Each support leg of our pallet stacker has two upright bars, 12 mm thick, 65 deep and 112 apart inside. We need the piece that closes them at top and bottom; one shape should serve all four places, 800 a year. Measure from the fork face. The bars end 245 mm behind it. A wheel bogie pushes up with 8 kN at 670 ahead, and a cross tie behind the bogie ends 532 ahead. The frame holds the leg rigidly from 65 behind.

A 25 mm thick fork rib moves up and down right through the leg. It reaches from 360 ahead to 104 behind, its middle 16.5 mm outside the leg's middle line, and needs at least 3 mm free all round. The bars must not meet a sudden step in stiffness near the bogie. Indoor use.

The bars alone have a modulus of 16,900 mm³. At the root, 8 kN x 735 mm would put 348 MPa in them, which is practically yield for S355. Two 12 mm plates between them raise the modulus to 58,600 mm³ even where the rib's slot is cut out, and the stress falls to 100 MPa.

The plate is 112 wide and 775 long, laser-cut from S355 and welded along both bars. Its slot is 33 mm wide, which leaves 4 mm on each side of the rib, with 15.5 mm corner radii.

The bogie end is forked: a notch 120 mm deep leaves two horns that narrow to 12 mm. So the box fades into the bare bars, where the moment is small: 8 kN x 140 mm gives 66 MPa. The outline is flat and has no handed features, so turning it over makes the plate for the other leg.

The part in build123d (millimetres):

```python
"""Leg flange. Top and bottom plate, which close a leg's bars to a box. The heel rib sinks into its slot; its forked end lets the leg's stiffness fade toward the bogie. Origin on the leg's middle line."""

from build123d import *

CUT = Mode.SUBTRACT
FORK_X = 190
ROLLER_PLATE_T = 20
RIB_T = 25
RIB_Y = (-360, -100, 104)
LEG_W = 136
LEG_T = 12
LEG_GAP = LEG_W - 2 * LEG_T
PIVOT_Y = -670
FLANGE_T, FLANGE_Y, FLANGE_NOTCH, RIB_PLAY = 12, PIVOT_Y + 140, (120, 12, 15), 4  # the notch's depth, horns and radius
MAST_X = 335
RAIL_H = 46
INNER_X = MAST_X - RAIL_H - 2
CARRIAGE_X = INNER_X - RAIL_H - 2
BAR_Y = 245


def outline(plane, corners):
    """A sketch through corners (u, v) or (u, v, radius)."""
    with BuildSketch(mode=Mode.PRIVATE) as s:
        Polygon(*[c[:2] for c in corners], align=None)
        for u, v, r in (c for c in corners if len(c) == 3):
            fillet(s.vertices().sort_by_distance((u, v, 0))[0], r)
    return plane * s.sketch


def pad(plane, corners, thickness, mode=Mode.ADD):
    """Extrudes an outline along its plane's normal."""
    extrude(outline(plane, corners), thickness, dir=plane.z_dir, mode=mode)


def oblong(u0, u1, v0, v1, r=0):
    return [(u, v, r) if r else (u, v) for u, v in ((u0, v0), (u1, v0), (u1, v1), (u0, v1))]


def mirrored(half):
    return half + [(-c[0], *c[1:]) for c in reversed(half)]


BETWEEN_X = CARRIAGE_X - ROLLER_PLATE_T

half, (deep, horn, r), rib, slot = LEG_GAP / 2, FLANGE_NOTCH, BETWEEN_X - RIB_T / 2 - FORK_X, RIB_T + 2 * RIB_PLAY
with BuildPart() as p:
    pad(Plane.XY.offset(-FLANGE_T / 2), mirrored([(r, FLANGE_Y + deep, r), (half - horn, FLANGE_Y), (half, FLANGE_Y), (half, BAR_Y)]), FLANGE_T)
    pad(Plane.XY.offset(-FLANGE_T / 2), oblong(rib - slot / 2, rib + slot / 2, RIB_Y[0] - slot / 2, RIB_Y[2] + slot / 2, RIB_T / 2 + RIB_PLAY - 1), FLANGE_T, CUT)

result = p.part
```
